Equipment fans blow 55 l/s out through the back of a server cabinet, and the door there must let it pass while keeping fingers out: no opening of 12 mm or more. The door fills a space 1,002 mm high and 600 wide, with at least 3 mm free above and below. Its 6 mm hinge pins are 12 from the side and 12 from the rear of the cabinet, and the skin lies 1 inside the rear. A lock with a 19 mm body, flats 16 apart, sits at mid-height, 35 from the other side. There, 6.5 mm bumpers, squeezed by 0.5, rest on a post 27 from the rear. One person lifts the door off, so it should stay below 12 kg. It may be turned over to hang on the other side, and needs earthing either way up. 3,000 a year.

One folded sheet can be skin, frame and grille together. I use DC01 at 1.2 mm, 596 × 994, with 20 mm flanges all round. It weighs about 4.7 kg, so one person lifts it easily.

The grille has 3,216 staggered holes of 8 mm, about half of its 434 × 756 field. They open 1,617 cm², so 55 l/s leaves at only 0.34 m/s. Neighbouring holes keep 1.9 mm of steel between them, more than the sheet's thickness, which suits punching. The pattern repeats in like bands, so cluster tools punch many holes at a stroke.

The lock side has a 12 mm lip, 20 behind the skin, where the bumpers sit. The lock's hole has flats 16.4 apart that stop it turning. Both end flanges have the same 6.4 pivot hole and 4 mm earth hole, so the door works either way up. Hinge brackets are welded in before powder coating.

The part in FreeCAD (millimetres):

```python
"""Rear door. The origin is the middle of its outer face, 1 inside the cabinet's rear; x runs toward the hinge, y up and z into the cabinet."""

import FreeCAD as App
import Part
from FreeCAD import Vector

WIDTH = 600
DOOR_W = 596
DOOR_H = 994
DOOR_D = 20
DOOR_T = 1.2
DOOR_R = 2
DOOR_V = 1
DOOR_LIP = 12
MESH_D, MESH_PITCH, MESH_COLUMNS, BANDS, BAND_ROWS = 8, 14, 30, 18, 3
PIVOT = 12
PIN_HOLE = 6.4
PIVOT_X, PIVOT_Z = WIDTH / 2 - PIVOT, PIVOT - DOOR_V
DOOR_EARTH_X = 250
LOCK_HOLE = (19.4, 16.4)
HANDLE_AT = (-265, 31.5)
REAR_LOCK_AT = (HANDLE_AT[0], 0)

DOOR_BEND = DOOR_R + DOOR_T


def centred_box(width, length, height, z=0):
    """A box centred in x and y that stands on z."""
    return Part.makeBox(width, length, height, Vector(-width / 2, -length / 2, z))


def side_flanges():
    """The skin with its two upright side flanges, the left one with a lip."""
    length = DOOR_H - 2 * DOOR_BEND

    def bend(box, radius):
        # Every edge along y but the upper right one
        edges = []
        for edge in box.Edges:
            centre = edge.CenterOfMass
            if abs(centre.y) < 1e-6 and (centre.z < DOOR_D / 2 or centre.x < 0):
                edges.append(edge)
        return box.makeFillet(radius, edges)

    cavity = bend(centred_box(DOOR_W - 2 * DOOR_T, length, DOOR_D - 2 * DOOR_T, DOOR_T), DOOR_R)
    left, right = -DOOR_W / 2 + DOOR_LIP, DOOR_W / 2 - DOOR_T
    opening = Part.makeBox(right - left, length, DOOR_D, Vector(left, -length / 2, DOOR_D / 2))
    return bend(centred_box(DOOR_W, length, DOOR_D), DOOR_BEND).cut(cavity).cut(opening)


def end_flanges():
    """The skin with its two upright end flanges."""
    length = DOOR_W - 2 * DOOR_BEND

    def bend(box, radius):
        # The two lower edges along x
        edges = []
        for edge in box.Edges:
            centre = edge.CenterOfMass
            if abs(centre.x) < 1e-6 and centre.z < DOOR_D / 2:
                edges.append(edge)
        return box.makeFillet(radius, edges)

    cavity = bend(centred_box(length, DOOR_H - 2 * DOOR_T, DOOR_D, DOOR_T), DOOR_R)
    return bend(centred_box(length, DOOR_H, DOOR_D), DOOR_BEND).cut(cavity)


def lock_hole():
    flats = centred_box(LOCK_HOLE[1], 2 * LOCK_HOLE[0], DOOR_T)
    return Part.makeCylinder(LOCK_HOLE[0] / 2, DOOR_T).common(flats)


def hinge_holes():
    """The pivot and an earth stud in both end flanges, since either may be the lower one."""
    along = Vector(0, 1, 0)
    pivot = Part.makeCylinder(PIN_HOLE / 2, DOOR_H, Vector(PIVOT_X, -DOOR_H / 2, PIVOT_Z), along)
    earth = Part.makeCylinder(2, DOOR_H, Vector(DOOR_EARTH_X, -DOOR_H / 2, PIVOT_Z), along)
    return [pivot, earth]


def mesh_holes(columns, rows, row_pitch):
    """Cutters for a centred grid of mesh holes through the skin."""
    holes = []
    for column in range(columns):
        for row in range(rows):
            x = (column - (columns - 1) / 2) * MESH_PITCH
            y = (row - (rows - 1) / 2) * row_pitch
            holes.append(Part.makeCylinder(MESH_D / 2, 3 * DOOR_T, Vector(x, y, -DOOR_T)))
    return holes


def make_rear_door():
    """The staggered perforation is a pattern of like bands, each ending on a row of holes."""
    width, band_h = (MESH_COLUMNS + 1) * MESH_PITCH, BAND_ROWS * MESH_PITCH
    band = centred_box(width, band_h, DOOR_T)
    for extra in (0, 1):
        band = band.cut(mesh_holes(MESH_COLUMNS - 1 + extra, BAND_ROWS + extra, MESH_PITCH))
    door = side_flanges().fuse(end_flanges()).removeSplitter()
    door = door.cut(hinge_holes())
    door = door.cut(lock_hole().translated(Vector(*REAR_LOCK_AT, 0)))
    door = door.cut(mesh_holes(MESH_COLUMNS, 2, BANDS * band_h))
    door = door.cut(centred_box(width, BANDS * band_h, 4 * DOOR_T, -2 * DOOR_T))
    bands = [band.translated(Vector(0, (i - (BANDS - 1) / 2) * band_h, 0)) for i in range(BANDS)]
    # The seams between the bands stay
    return door.fuse(bands)


result = make_rear_door()
Part.show(result)
```
